This is the face of a lift trolley on which a film carriage hangs.

- Datum: midway between the two hanging pins; y across, z up.
- Carriage side, with 3 mm sheet: 8 mm pins at (±110, 0), and M8 screws at (−110, −65), (82, −65), (−110, 165) and (82, 165), driven from the carriage.
- A 22 mm plug passes at (82, 90). Nut bodies, 8 mm across, stand out of the sheet at (82, 34) and (82, 146).
- Trolley side: two upright 5 mm steel cheeks, centred on y = ±55, from z = −90 to 182.
- Between the cheeks, screws near y = −17, from z = −11 to 143, must be reached from the carriage side.
- Room: the carriage's back spans y = −130 to 232.
- Load: 55 kg, centred 96 mm behind the face at about y = −80, and 130 N of film pull.
- 300 a year.

The carriage should hang on its pins while one fitter drives the screws. Both want depth of metal, so the mount is a 10 mm S235 plate: 1.25 diameters of thread for M8, and a firm seat for pressed pins.

Strength isn't critical. The load hangs to the left, so the left pin carries 540 x 190 / 220 = 466 N. The overhang makes 540 x 0.096 = 52 N m, about 200 N on the two upper screws together.

The plate is 244 wide, just enough to hold the outer pins and screws, and 285 high, a little beyond the cheeks at both ends for the welds.

A window of 80 x 195 between the cheeks gives a driver access to the screws behind, and saves 1.2 kg of lifted mass. It ends 12.5 mm short of each cheek, so the weld has solid metal.

A 30 mm hole passes the plug, and two 10 mm holes clear the nut bodies. The outline is laser cut; threads and pin holes are tapped and reamed afterwards.

The model, in build123d:

```python
"""Trolley mount. The brief's y and z are x and y here, and its datum lies at (0, 380). The trolley's side is z = 0, the carriage's side z = 10."""

import math
from build123d import *

THICK = 10
SIDES = (-1, 1)
DECK_Z = 248
DECK_T = 12
DECK_TOP = DECK_Z + DECK_T
MAST_Z = DECK_TOP + THICK
BUFFER_H = 20
TROLLEY_Z = MAST_Z + BUFFER_H
MOUNT_SCREWS, MOUNT_PINS = [(y, z) for y in (-110, 82) for z in (315, 545)], [(s * 110, 380) for s in SIDES]  # the carriage is hung on the pins
PHOTOCELL_AT = (200, 520)
CARRIAGE_WAY = (82, 470)
BOX_EAR = 56


def contour(corners, close=True):
    """Lines through the corners (x, y), rounded where one has a radius as its third number."""
    edges, ends = [], []
    for k, corner in enumerate(corners):
        p = Vector(corner[:2])
        if len(corner) < 3 or not corner[2]:
            ends.append((p, None, p))
            continue
        a, b = ((Vector(corners[j % len(corners)][:2]) - p).normalized() for j in (k - 1, k + 1))
        half = math.radians(a.get_angle(b)) / 2
        reach = corner[2] / math.tan(half)
        ends.append((p + a * reach, p + (a + b).normalized() * (corner[2] / math.sin(half) - corner[2]), p + b * reach))
    for k, (start, middle, end) in enumerate(ends):
        if middle is not None:
            edges.append(Edge.make_three_point_arc(start, middle, end))
        following = ends[(k + 1) % len(ends)][0]
        if (close or k < len(ends) - 1) and (following - end).length > 1e-6:
            edges.append(Edge.make_line(end, following))
    return Wire(edges)


def outline(corners):
    face = Face(contour(corners))
    return face if face.normal_at().Z > 0 else -face


def rect(x0, x1, y0, y1, r=0):
    return [(x0, y0, r), (x1, y0, r), (x1, y1, r), (x0, y1, r)]


MOUNT_TOP = 570
PHOTOCELL_SCREWS, JUNCTION_SCREWS = [[(y, z + s * half) for s in SIDES] for (y, z), half in ((PHOTOCELL_AT, 15), (CARRIAGE_WAY, BOX_EAR))]
corners = rect(-122, 122, TROLLEY_Z - 5, MOUNT_TOP, 6)
thickness = THICK
holes = [*[(y, z, 8) for y, z in MOUNT_SCREWS + MOUNT_PINS], (*CARRIAGE_WAY, 30),
                                                                        *[(*p, 10) for p in JUNCTION_SCREWS]]
windows = [rect(-40, 40, 340, 535, 15)]

with BuildPart() as piece:
    with BuildSketch():
        add(outline(corners))
        for x, y, d in holes:
            with Locations((x, y)):
                Circle(d / 2, mode=Mode.SUBTRACT)
        for window in windows:
            add(outline(window) if isinstance(window, list) else window, mode=Mode.SUBTRACT)
    extrude(amount=thickness)

result = piece.part
```
